Please design the body of a ring-shaped clutch cylinder. Datum: gearbox face, z = 0, on the shaft axis.

- Two M8 bolts at x = ±45.5 mm.
- A steel tube, 32 mm outside, enters from behind. Its 45 mm flange seats at z = 1.7, with a 3.3 mm root radius. Hold it against seal drag only. A 32 x 1.5 O-ring seals it.
- A ring piston runs in a 43 mm bore. Its seal, 43.8 mm when free, enters from the front and reaches back to z = 11.5. The piston's shoulder stops on your part at z = 50.
- A rubber foot, 54.6 to 68 mm across, rests at z = 12 under a 175 N spring. The space inside it must breathe.
- An M10 x 1 flare port faces +x at x = 62.5, y = 16, z = 8; the flare's back sits 13 mm deep.

Proof pressure is 80 bar, with brake fluid at -40 to 120 °C. Stay inside a 150 mm circle. We need 100,000 a year.

At 100,000 a year this shape suits pressure die casting, in A380 aluminium. Pockets cored from the back keep the thick base near an even wall. Back, bore, floor and port are then machined.

The barrel narrows to 50 mm outside, so its wall is 3.5 mm and 80 bar gives 8 × 21.5 / 3.5 = 49 MPa. The bore is honed and hard anodised for the seal; A380's silicon and copper keep that coat thin and uneven, so its wear is to be tested. A 0.2 mm run-out at the floor frees the hone, and the mouth widens to 45 mm to lead the seal in.

The chamber's floor lies at z = 8.5, 3 mm behind the seal's rearmost point. A 3.3 mm duct from the port breaks into it. The O-ring groove in the floor's bore is 34.3 mm across, which squeezes the cord by 23%. Six small stakes hold the tube's flange, enough for seal drag. A notch about 9 mm wide and 4 mm deep passes under the rubber foot as vent and drain.

The model, in CadQuery:

```python
"""Housing. With the stakes that hold the tube's flange."""

from math import cos, radians, sin, tan
import cadquery as cq

FLANGE_R, FLANGE_H = 56, 7
PLATEAU_R, PLATEAU_H = 38, 12
BARREL_R, BARREL_H, BORE_R, LEAD_IN = 25, 50, 21.5, 1
FLOOR_Z, RELIEF = 8.5, 0.2  # the chamber's back wall and the hone's run-out above it
BOLT_X, BOLT_D, BOLT_CHAMFER, PAD_R, PAD_H = 45.5, 8.5, 0.3, 9, 10  # two M8 bolts
SPOT_R, SPOT_L = 9.5, 7  # milled room for a bolt's head
RIB_ANGLES, RIB_W, RIB_H = (-98, 142), 9, 8  # the first carries the drain notch
FIELD_ANGLES, FIELD_W, FIELD_DEPTH = (-82, -30), 9.525, 0.8  # the curved marking field
PORT_X, PORT_Y, PORT_Z, BOSS_R = 62.5, 16, 8, 8
LUG_X, LUG_Y, LUG_H = 59, 27, 14
BOSS_X, DUCT_D, DUCT_END = 43, 3.3, 11  # the boss's inner end, and the ISO 4038 passage through to the chamber
POCKETS = (  # cored from the back: radius, width, height, span and places in degrees
    (BOLT_X, 13.5, 3.3, 34, (90, 144, 216, 270, 324)), (BOLT_X - 2, 10, 3.3, 38, (35,)), (BOLT_X + 5, 4.5, 3.3, 2, (10,)),
    (31.1, 8.4, 8.5, 86, (95, 199, 329)), (31.1, 8.4, 3.8, 2, (32, 264)), (28.4, 7.5, 4.2, 4, (33,)))
GLAND_R = 17.15
GLAND_Z = 5.5
GLAND_W = 2
STAKES = 6  # they bear only the seal's drag, as no pressure reaches the tube's flange
DRAFT, STOCK, CAST_FLOOR_Z = 2, 0.5, FLOOR_Z + 0.3
THREAD_D, PITCH, TAP_DEPTH, NUT_DEPTH = 10, 1, 12.5, 13
FLARE_R, FLARE_H = 3.55, 1.6
CONE = tan(radians(31))  # a drill's 118 degree cone for the standard's 115
SEAT_DEPTH = NUT_DEPTH + FLARE_H + FLARE_R * CONE  # to the tip of the seat's cone
TUBE_R = 16
TUBE_T = 1.52
TUBE_FLANGE_R = 22.5
TUBE_SEAT_Z = 1.7
TUBE_BEND = 3.3
TUBE_CHAMFER = 0.7
GRIND = 0.1  # grinding stock
TUBE_BACK = TUBE_SEAT_Z + GRIND - TUBE_T  # the flange stays clear of the gearbox
TUBE_SEAT_R, PILOT_R = TUBE_FLANGE_R + 0.1, TUBE_R + 0.03
PORT = cq.Location((PORT_X, PORT_Y, PORT_Z), (0, -90, 0))  # z points into the boss


def section(*corners):
    """Half section about Z through corners (r, z) or (r, z, radius)."""
    half = cq.Workplane("XZ").moveTo(*corners[0])
    for before, corner, after in zip(corners, corners[1:], corners[2:] + corners[:1]):
        if len(corner) == 2:
            half = half.lineTo(*corner)
            continue
        point, radius = cq.Vector(*corner[:2]), corner[2]
        a = (cq.Vector(*before[:2]) - point).normalized()
        b = (cq.Vector(*after[:2]) - point).normalized()
        angle = a.getAngle(b) / 2
        start = point + a * (radius / tan(angle))
        middle = point + (a + b).normalized() * (radius / sin(angle) - radius)
        end = point + b * (radius / tan(angle))
        half = half.lineTo(start.x, start.y).threePointArc((middle.x, middle.y), (end.x, end.y))
    return half.close()


def port():
    """Half section of a flare port, from z = 0 inward along +Z."""
    r = (THREAD_D - PITCH) / 2
    return section((0, 0), (THREAD_D / 2, 0), (THREAD_D / 2, TAP_DEPTH), (r, TAP_DEPTH), (r, SEAT_DEPTH - r * CONE), (0, SEAT_DEPTH))


def lean(height):
    return height * tan(radians(DRAFT))


def polar(r, angle):
    return r * cos(radians(angle)), r * sin(radians(angle))


def turned(part, angle):
    """The part turned about Z."""
    return part.rotate((0, 0, 0), (0, 0, 1), angle)


def drilled(d, depth):
    """Half section of a drilled hole, from z = 0 to the drill's tip."""
    return section((0, 0), (d / 2, 0), (d / 2, depth - d / 2 * CONE), (0, depth))


def rounded(width, height, radius):
    """A rectangle with round corners."""
    return cq.Sketch().rect(width, height).vertices().fillet(radius)


def drafted(outline, x, y, z0, z1, angle, radius):
    """A cast pad or core: the outline at z0, leaning in up to z1, with its top edge rounded."""
    return (
        cq.Workplane("XY", origin=(x, y, z0))
        .placeSketch(outline)
        .extrude(z1 - z0, taper=angle)
        .edges(">Z")
        .fillet(radius)
    )


def pocket(r, width, height, span):
    """A curved, round-ended core about +X, with draft."""
    foot, tip = width / 2, width / 2 - height * tan(radians(5))
    end = section((0, -1), (foot, -1), (tip, height, 1.2), (0, height)).revolve(180)
    run = section((r - foot, -1), (r + foot, -1), (r + tip, height, 1.2), (r - tip, height, 1.2)).revolve(span)
    core = run.union(turned(end, 180).translate((r, 0, 0))).union(turned(end.translate((r, 0, 0)), span))
    return turned(core, -span / 2)


PORT_CORE = section((0, -1), (4.2, -1), (3.7, NUT_DEPTH + 1, 0.8), (0, NUT_DEPTH + 3))


def make_casting():
    """The housing as it leaves the die, with stock on its back, bores, floor, barrel top and port face."""
    top = BARREL_H + STOCK
    lug = drafted(rounded(8.5, 11, 2.5), LUG_X - 4, LUG_Y - 5, -STOCK, LUG_H, DRAFT, 1.5)
    duct = drafted(rounded(28, 9, 3), PLATEAU_R + 1, PORT_Y, FLANGE_H - 2, PLATEAU_H - 0.2, DRAFT, 2.5)
    pad = drafted(rounded(2 * PAD_R + 8.6, 2 * PAD_R + 2.2, PAD_R - 1), BOLT_X - 3.5, 0, FLANGE_H - 2, PAD_H, 10, 0.8)
    web = drafted(rounded(2 * PAD_R + 1, PAD_R + 2, 1.5), BOLT_X, PAD_R - 1.5, 0, PAD_H, DRAFT, 0.6)  # ties the pad to the boss
    rib = drafted(cq.Sketch().slot(12, RIB_W + 1.4), BOLT_X - 6, 0, FLANGE_H - 1, RIB_H, 20, 0.8)
    notch = drafted(rounded(20, RIB_W + 0.8, 2), BARREL_R + 11, 0, -PLATEAU_H - 1, -RIB_H, 5, 0.8).mirror("XY")

    # port boss
    boss_h = PORT_Z + BOSS_R + STOCK
    outline = (
        cq.Sketch()
        .trapezoid(2 * BOSS_R + 2 * lean(PORT_Z), boss_h, 90 - DRAFT)
        .vertices(">Y")
        .fillet(BOSS_R - 0.2)
    )
    casting = (
        cq.Workplane("YZ", origin=(BOSS_X, PORT_Y, boss_h / 2 - STOCK))
        .placeSketch(outline)
        .extrude(PORT_X + STOCK - BOSS_X)
    )
    casting = casting.cut(
        cq.Workplane("XZ")
        .polyline([(BOSS_X - 1, -10), (BOSS_X + 2, 20), (BOSS_X - 1, 20)])
        .close()
        .extrude(50, both=True)
    )
    for end in ("<X", ">X"):
        casting = casting.faces(end).edges("not <Z").fillet(2)

    casting = casting.union(section(  # flange, plateau and barrel
        (TUBE_FLANGE_R - 0.3, -STOCK), (FLANGE_R, -STOCK), (FLANGE_R - lean(FLANGE_H), FLANGE_H, 1.5),
        (PLATEAU_R + lean(5), FLANGE_H, 1.5), (PLATEAU_R, PLATEAU_H, 1.2), (BARREL_R + 1, PLATEAU_H, 0.8), (BARREL_R, top),
        (BORE_R - 0.15, top), (BORE_R - 0.9, CAST_FLOOR_Z, 0.8), (PILOT_R - 0.6, CAST_FLOOR_Z), (PILOT_R - 0.4, TUBE_SEAT_Z + TUBE_BEND - 0.2),
        (PILOT_R + TUBE_BEND - 0.1, TUBE_SEAT_Z - STOCK), (TUBE_FLANGE_R - STOCK, TUBE_SEAT_Z - STOCK, 0.8)).revolve())
    casting = casting.union(pad).union(turned(pad, 180))
    casting = casting.union(lug).union(duct).union(web)
    for angle in RIB_ANGLES:
        casting = casting.union(turned(rib, angle))
    casting = casting.cut(turned(notch, RIB_ANGLES[0]))  # drains and vents the bellows
    for *sizes, places in POCKETS:
        core = pocket(*sizes)
        for place in places:
            casting = casting.cut(turned(core, place))
    for x in (BOLT_X, -BOLT_X):  # cored bolt holes
        casting = casting.cut(
            cq.Solid.makeCone(BOLT_D / 2 - 0.25, BOLT_D / 2 - 0.8, PAD_H + STOCK, pnt=cq.Vector(x, 0, -STOCK)))
    return casting.cut(PORT_CORE.revolve().val().moved(PORT))


def make_housing_blank():
    """The machined housing, before the tube is staked in."""
    housing = make_casting().intersect(
        cq.Workplane("XY").box(2 * PORT_X, 2 * PORT_X, BARREL_H, centered=(True, True, False)))
    housing = housing.cut(section(  # tube seat, pilot, floor, bore and the seal's lead-in
        (0, 0), (TUBE_SEAT_R, 0), (TUBE_SEAT_R, TUBE_SEAT_Z), (PILOT_R + TUBE_BEND, TUBE_SEAT_Z), (PILOT_R, TUBE_SEAT_Z + TUBE_BEND),
        (PILOT_R, FLOOR_Z), (BORE_R, FLOOR_Z), (BORE_R, BARREL_H - 3 * LEAD_IN), (BORE_R + LEAD_IN, BARREL_H), (0, BARREL_H)).revolve())
    for r, z in ((GLAND_R, GLAND_Z), (BORE_R + RELIEF, FLOOR_Z)):  # O-ring groove and run-out
        housing = housing.cut(cq.Workplane("XY", origin=(0, 0, z)).circle(r).extrude(GLAND_W))

    pads = cq.Workplane("XY", origin=(0, 0, PAD_H))
    spot_x = BOLT_X + SPOT_L / 2
    housing = housing.cut(
        pads.pushPoints([(spot_x, 0), (-spot_x, 0)]).slot2D(SPOT_L + 2 * SPOT_R, 2 * SPOT_R).extrude(10))
    housing = (
        housing.copyWorkplane(cq.Workplane("XY", origin=(0, 0, PAD_H)))
        .pushPoints([(BOLT_X, 0), (-BOLT_X, 0)])
        .cskHole(BOLT_D, BOLT_D + 2 * BOLT_CHAMFER, 90)
    )

    # marking field
    first, last = FIELD_ANGLES
    inner, outer = BOLT_X - FIELD_W / 2, BOLT_X + FIELD_W / 2
    housing = housing.cut(
        cq.Workplane("XY", origin=(0, 0, FLANGE_H))
        .moveTo(*polar(inner, first))
        .threePointArc(polar(inner, (first + last) / 2), polar(inner, last))
        .tangentArcPoint(polar(outer, last), relative=False)
        .tangentArcPoint(polar(outer, first), relative=False)
        .tangentArcPoint(polar(inner, first), relative=False)
        .close()
        .extrude(-FIELD_DEPTH)
    )
    for half in (port(), drilled(DUCT_D, PORT_X - DUCT_END)):
        housing = housing.cut(half.revolve().val().moved(PORT))
    return housing


housing, r, h = make_housing_blank(), TUBE_FLANGE_R, TUBE_BACK + TUBE_CHAMFER
lug = section((r - h, 0), (r + 0.2, 0), (r + 0.2, h), (r, h)).revolve(10)
dent = section((r + 0.7, 0), (r + 1.8, 0), (r + 0.7, h)).revolve(10)
for i in range(STAKES):
    angle = i * 360 / STAKES
    housing = housing.union(turned(lug, angle)).cut(turned(dent, angle))

result = housing
```
